Finished rolls slide off the right ends of a film slitter's two winding shafts once a gate, which carries the shaft's end bearing, has been swung aside by hand; 60 are needed a year, and the lower shaft uses the same part turned over. From the middle of a vertical hinge pin 20 mm across, the 40 × 80 × 18 ball bearing sits 252 mm out and 245 mm up, centred on the pin's plane, and takes 1.6 kN downward (half of 255 kg of rolls and 70 kg of shaft with its friction rings). The hinge bracket offers a slot 70 mm high, with its back wall 22 mm behind the pin's axis and ears reaching 84 mm out; through the upper ear a 12 mm lock pin enters 12 mm deep at 38 mm out, and a 12 mm inductive switch looks down at 70 mm out, 12 mm aside, while at 93° open a sheet wall lies 38 mm from the pin's axis.

An elbowed arm joins the hinge to the bearing: it runs straight out between the bracket's ears, then rises. The inner corner's 20 mm radius starts about 89 mm out, past the ears' ends at 84.

S235 plate 40 mm thick lies under the whole face of the switch, which reaches 18 mm from the middle. The section through the pin's hole keeps 20 × 69.8 mm, and 1.6 kN × 252 mm gives about 25 N/mm² there.

The bearing's seat is bored from one face to a 73 mm shoulder and closed by a circlip, with the bearing in the middle of the thickness. So the part works either way up.

The knuckle is 69.8 mm high in its 70 mm slot. Its heel has 12 mm chamfers, because square corners would swing at 28.3 mm and hit the wall at 22; these pass at 21.5.

Sixty a year don't repay a casting pattern, so the plate is flame cut, then milled at the outline, seat and knuckle.

The part in CadQuery (millimetres):

```python
"""Gate. Origin: middle of the hinge, whose pin runs along y; the bearing lies toward +x and +y."""

import math
import cadquery as cq

CLEAR = {4: 4.5, 5: 5.5, 6: 6.6, 8: 9, 10: 11, 12: 13.5, 16: 17.5, 20: 22}  # ISO 273
BEARING = {6208: (40, 80, 18), 6212: (60, 110, 22)}
BORE_CLIP = {80: (83.5, 2.65, 2.5), 100: (103.5, 3.15, 3)}  # DIN 472: groove, its width, ring
FRAME_IN = 1175
FRAME_T = 60
REWIND_SHAFT = (2230, 1085)
GATE_AXIS, GATE_DROP, GATE_T, GATE_KNUCKLE, GATE_LOCK = (FRAME_IN + FRAME_T / 2, 1978), 245, 40, 70, 38  # GATE_AXIS: the hinge's place in the machine, across and along the web
GATE_PIN_D = 20
GATE_HEEL, GATE_ELBOW, GATE_SHOULDER, GATE_CLAMP_HOLES = 12, 125, 73, [(110, 0), (165, 80), (210, 165)]  # the holes hold the gate on the mill


def polar(r, angle, about=(0, 0)):
    return about[0] + r * math.cos(math.radians(angle)), about[1] + r * math.sin(math.radians(angle))


def heading(start, end):
    return math.degrees(math.atan2(end[1] - start[1], end[0] - start[0]))


GATE_REACH = REWIND_SHAFT[0] - GATE_AXIS[1]

half, knuckle = GATE_T / 2, GATE_KNUCKLE / 2 - 0.1
elbow, eye, eye_r = (GATE_ELBOW, 0), (GATE_REACH, GATE_DROP), 55

# the arm's sides are the common tangents of the elbow and the eye
way = heading(elbow, eye)
spread = math.degrees(math.acos((knuckle - eye_r) / math.dist(elbow, eye)))
low, high = way - spread, way + spread
start, end = polar(knuckle, high, elbow), polar(eye_r, high, eye)
corner = (start[0] + (knuckle - start[1]) * (end[0] - start[0]) / (end[1] - start[1]), knuckle)

gate = (
    cq.Workplane("XY")
    .moveTo(-half, -knuckle)
    .lineTo(GATE_ELBOW, -knuckle)
    .threePointArc(polar(knuckle, (low - 90) / 2, elbow), polar(knuckle, low, elbow))
    .lineTo(*polar(eye_r, low, eye))
    .threePointArc(polar(eye_r, way, eye), end)
    .lineTo(*corner)
    .lineTo(-half, knuckle)
    .close()
    .extrude(half, both=True)
)
gate = gate.edges(cq.selectors.NearestToPointSelector((*corner, 0))).fillet(20)
gate = gate.faces("<X").edges("|Y").chamfer(GATE_HEEL)  # clears the bracket as it swings

# hinge pin and lock
gate = gate.cut(cq.Workplane("XZ").circle(GATE_PIN_D / 2).extrude(GATE_KNUCKLE / 2, both=True))
gate = gate.cut(cq.Workplane("XZ").center(GATE_LOCK, 0).circle(12 / 2).extrude(GATE_KNUCKLE / 2, both=True))

gate = (
    gate.faces(">Z")
    .workplane(origin=(0, 0, 0))
    .pushPoints(GATE_CLAMP_HOLES)
    .hole(CLEAR[6])
    .pushPoints([eye])
    .cboreHole(GATE_SHOULDER, BEARING[6208][1], half + BEARING[6208][2] / 2)  # housing seat 6208
)

groove_d, groove_w, _ = BORE_CLIP[BEARING[6208][1]]
gate = gate.cut(
    cq.Workplane("XY", origin=(*eye, BEARING[6208][2] / 2)).circle(groove_d / 2).extrude(groove_w)
)

result = gate
```
